A crawler's thin plastic housing must be tied down at its nose, one point on each side, to the metal deck below. This piece makes the tie. Datum: the axis of the deck's M3 thread, at the deck's surface.

- The housing's inner face stands 10.8 mm outboard. An M3 countersunk screw comes through it horizontally, 11.5 mm above the deck.
- A base plate's edge lies 4.5 mm inboard.
- Along the housing there is 5.3 mm of room to each side of the axis.
- Someone may lift the 7 kg crawler by its nose: 34 N upward on each tie, at the housing's face.
- The deck screw must be reachable from above, before the housing's side screw goes in.
- 100 a year; the same piece should serve left and right.

One screw comes from above and one from the side, so the piece is an L. It is symmetrical about the screws' plane and fits either side when turned round. It is milled from a 6061 block, 10 mm wide.

The foot is 5 mm thick with a 3.4 mm hole. The upright is 6.5 mm thick, all of it thread for the side screw. It starts 4 mm from the deck screw's axis, which leaves 1.25 mm beside a 5.5 mm head. Its outer face stops 0.3 mm short of the housing, so a printed wall can vary a little.

A lift of 34 N acts 10.8 mm from the deck screw. At the foot's weakest section, across the hole, that gives 34 × 10.8 / (6.6 × 5² / 6) = 13 MPa.

CAD program (build123d, mm):

```python
"""Housing stay, the right one. x is measured from the screws' plane, y outboard from the crawler's centre plane, z up from the ground.
The brief's datum, the deck thread's axis at the deck's surface, lies at (0, 27.5, 88.5)."""

from build123d import *

SIDES = (-1, 1)
DECK_Z = 88.5
SIDE_SCREW_X = -102
SIDE_SCREW_Z = 100
STAY_W = 10
STAY_Y = (24, 38)
STAY_TOP = 104
STAY_SEAT_Z = 93.5
STAY_THREAD = 6.5
STAY_SCREWS = [(SIDE_SCREW_X, s * 27.5, STAY_SEAT_Z) for s in SIDES]
METRIC = {2: (0.4, 1.6, 2.4, 3.8, 2, 1.5, 0), 3: (0.5, 2.5, 3.4, 5.5, 3, 2.5, 6.72), 4: (0.7, 3.3, 4.5, 7, 4, 3, 8.96),
          5: (0.8, 4.2, 5.5, 8.5, 5, 4, 11.2), 6: (1, 5, 6.6, 10, 6, 5, 13.44), 8: (1.25, 6.8, 9, 13, 8, 6, 17.92),
          10: (1.5, 8.5, 11, 16, 10, 8, 22.4)}
DOWN = (0, 0, -1)
STANDING = (Align.CENTER, Align.CENTER, Align.MIN)


def across(side):
    return (0, side, 0)


def facing(point, way):
    """The place at a point whose z runs along a direction."""
    return Plane(point, z_dir=way).location


def block(x, y, z, mode=Mode.ADD):
    with Locations((min(x), min(y), min(z))):
        Box(abs(x[1] - x[0]), abs(y[1] - y[0]), abs(z[1] - z[0]), align=Align.MIN, mode=mode)


def both(half):
    return (-half, half)


def drill(points, way, d, depth, mode=Mode.SUBTRACT):
    with Locations(*[facing(p, way) for p in points]):
        Cylinder(d / 2, depth, align=STANDING, mode=mode)


with BuildPart() as stay:
    block(both(STAY_W / 2), STAY_Y, (DECK_Z, STAY_TOP))
    block(both(STAY_W / 2), (STAY_Y[0], STAY_Y[1] - STAY_THREAD), (STAY_SEAT_Z, STAY_TOP), Mode.SUBTRACT)
    drill([(0, STAY_SCREWS[1][1], STAY_SEAT_Z)], DOWN, METRIC[3][2], STAY_SEAT_Z - DECK_Z)
    drill([(0, STAY_Y[1], SIDE_SCREW_Z)], across(-1), 3, STAY_THREAD)

result = stay.part
```
